- Holds a small camera beside a robot's tool flange, looking along the tool.
- Datum: the tool axis, with x toward the camera; heights from the flange's shoulder, positive toward the tool.
- The shoulder is an 82 mm disc with a 63 mm rim standing up from it. Six M3 × 16 screws hold it down, on a 73 mm circle at −25° and every 60°. They may clamp the bracket too.
- Camera: 29 × 29 mm, 0.14 kg. Its flat back stands at x = 62 mm, with M3 threads at −15 and −25 mm.
- A cable socket with a 15 mm round face looks outward from the rim at −115°, 30.5 mm from the axis and 9 mm up. Its nut and thread stand out to 35.5 mm from the axis, and its plug, 9.6 mm across, reaches out past the shoulder's edge. It must stay free.
- The camera measures positions, so it must not shake.
- 60 a year.

The camera's back is square to the shoulder and its threads lie lower, so an L of bent sheet joins them directly.

Its flat part is a ring that slips over the 63 mm rim with a 64 mm hole. The six screws that hold the flange also clamp the ring, so no new threads are needed, and the ring is held all round. The ring keeps the shoulder's 82 mm diameter.

A tongue 26 mm wide, a little narrower than the camera, runs out and bends down 90°. Its outer face stands at 62 mm, with two holes for M3 screws put in from behind.

The sheet is 4 mm thick for stiffness, and the inside radius is also 4 mm. That is tight for 5052-H32, so a trial bend comes first. A 16 mm wide notch in the ring frees the cable socket. Farther out, the plug's underside is 9 − 4.8 = 4.2 mm up, only 0.2 mm above the sheet. The socket's play in its hole, 0.1 mm, and a sheet 0.1 mm over its thickness use that up, so a plug that clears the first bracket may rub on the next. The notch as drawn ends 36.5 mm from the axis, and must be run out through the ring's edge. It lies midway between the screws at −85° and −145°, which still hold both ends of the ring.

The model, in CadQuery:

```python
"""Camera bracket. The origin lies on the tool axis, 44 mm below the flange's shoulder."""

import cadquery as cq

TOOL_D = 82
TOOL_SHOULDER = 44
ISO_RIM = 63
LID_SCREWS = (73, 6)  # pitch circle, count
SOCKETS = ((TOOL_D / 2 - 1, 30), (ISO_RIM / 2 - 1, 53))  # (r, z) of two cable sockets; the second is the one on the rim
SOCKET_FACE = 15
CAMERA_TURN = 25
CAMERA_R = 62
CAMERA_SCREWS = (19, 29)
BRACKET_T = 4
CLEAR = {2: 2.4, 2.5: 2.9, 3: 3.4, 4: 4.5, 5: 5.5, 6: 6.6, 8: 9}

t = r = BRACKET_T
start = CAMERA_R - r - t
top = TOOL_SHOULDER + t
bend_z = TOOL_SHOULDER - r
foot = CAMERA_SCREWS[0] - 6

# the bent tongue that carries the camera
tongue = (
    cq.Workplane("XZ")
    .moveTo(0, top)
    .lineTo(start, top)
    .tangentArcPoint((CAMERA_R, bend_z), relative=False)
    .lineTo(CAMERA_R, foot)
    .lineTo(CAMERA_R - t, foot)
    .lineTo(CAMERA_R - t, bend_z)
    .tangentArcPoint((start, TOOL_SHOULDER), relative=False)
    .lineTo(0, TOOL_SHOULDER)
    .close()
    .extrude(26 / 2, both=True)
    .edges("|X and <Z")
    .fillet(4)
)
camera_holes = (
    cq.Workplane("YZ", origin=(CAMERA_R, 0, 0))
    .pushPoints([(0, z) for z in CAMERA_SCREWS])
    .circle(CLEAR[3] / 2)
    .extrude(-2 * t)
)

# the ring under the flange
flange = cq.Workplane("XY", origin=(0, 0, TOOL_SHOULDER))
bore = flange.circle((ISO_RIM + 1) / 2).extrude(t)
lid_holes = (
    flange.polarArray(LID_SCREWS[0] / 2, -CAMERA_TURN, 360, LID_SCREWS[1])
    .circle(CLEAR[3] / 2)
    .extrude(t)
)
notch = (  # passes the cable socket on the rim
    flange.center(0, -SOCKETS[1][0])
    .rect(SOCKET_FACE + 1, 12)
    .extrude(t)
    .edges("|Z")
    .fillet(2)
    .rotate((0, 0, 0), (0, 0, 1), -CAMERA_TURN)
)

result = (
    flange.circle(TOOL_D / 2)
    .extrude(t)
    .union(tongue)
    .cut(bore)
    .cut(notch)
    .cut(lid_holes)
    .cut(camera_holes)
)
```
